- Closes one side of a robot's base between the wheel wells and keeps feet and dust off the electronics. It comes off for access to fuses.
- Datum: middle of the side, at floor level.
- Two upright 6 mm bulkheads, from 125 to 131 mm either side of the middle. Their edges have M3 threads at ±128 mm, 69, 133 and 197 mm high.
- Floor plate's underside at 48 mm; deck frame's underside at 220 mm, reaching 20 mm inward from the side.
- Infrared sensor behind the panel: 177 mm high, 72 mm off the middle, either way. Its nose is 29 x 9 mm, its two 3.2 mm ear holes 37 mm apart.
- Knocks from shoes and furniture.
- 4 a year.

Six screws into the bulkheads are quick to undo, but they leave the top edge free over 250 mm, just where a shoe would push it in. I turn that edge inward by 18 mm. The lip stiffens it and closes the joint under the deck frame. It stops 2 mm short of each bulkhead, with small reliefs at its ends so that the bend does not tear.

The sheet is 1.5 mm 5052-H32, which bends safely at a 3 mm inner radius; it is laser cut, bent and anodised. It is 266 mm long and covers the edge of the floor plate.

The sensor looks through a 30 x 11 mm window with a 3.4 mm hole at each ear. Since it may sit either side of the middle, one panel serves both sides of the robot.

The part in CadQuery (millimetres):

```python
"""Side panel."""

import cadquery as cq

CLEAR = {2: 2.4, 2.5: 2.9, 3: 3.4, 4: 4.5, 5: 5.5}  # ISO 273 clearance holes
FRAME_Z = 220
FLOOR_Z = 48
WELL_Y = 131
PLATE_T = 6
PANEL_T, PANEL_R, PANEL_LIP = 1.5, 3, 18
PANEL_ZS = (69, 133, 197)
RANGER_Z = 177
RANGER_SIDE_Y = -72
RANGER_HOLES = 37

half, lip, screw = WELL_Y + 2, WELL_Y - PLATE_T - 2, WELL_Y - PLATE_T / 2
root = FRAME_Z - PANEL_R - 2 * PANEL_T
notch = lip + PANEL_T
outer_r = PANEL_R + PANEL_T

# An upright sheet (x along it, y up, z outward), notched at the top for the lip
sheet = (
    cq.Workplane("XY")
    .polyline([
        (-half, FLOOR_Z), (half, FLOOR_Z), (half, FRAME_Z), (notch, FRAME_Z),
        (notch, root), (-notch, root), (-notch, FRAME_Z), (-half, FRAME_Z),
    ])
    .close()
    .extrude(PANEL_T)
)

# Ranger window and screw holes
window = cq.Sketch().rect(30, 11).vertices().fillet(2)
spots = [(RANGER_SIDE_Y + s * RANGER_HOLES / 2, RANGER_Z) for s in (-1, 1)]
spots += [(u, z) for u in (-screw, screw) for z in PANEL_ZS]
sheet = (
    sheet.faces(">Z").workplane(origin=(0, 0, PANEL_T))
    .pushPoints(spots)
    .hole(CLEAR[3])
    .cut(
        cq.Workplane("XY")
        .center(RANGER_SIDE_Y, RANGER_Z)
        .placeSketch(window)
        .extrude(PANEL_T)
    )
)

# The top edge, bent inward between the ends of the lip
bend = (
    cq.Workplane("YZ", origin=(-lip, 0, 0))
    .moveTo(FRAME_Z, PANEL_T - PANEL_LIP)
    .lineTo(FRAME_Z, PANEL_T - outer_r)
    .tangentArcPoint((FRAME_Z - outer_r, PANEL_T), relative=False)
    .lineTo(root, PANEL_T)
    .lineTo(root, 0)
    .lineTo(FRAME_Z - outer_r, 0)
    .tangentArcPoint((FRAME_Z - PANEL_T, -PANEL_R), relative=False)
    .lineTo(FRAME_Z - PANEL_T, PANEL_T - PANEL_LIP)
    .close()
    .extrude(2 * lip)
)

result = sheet.union(bend)
```
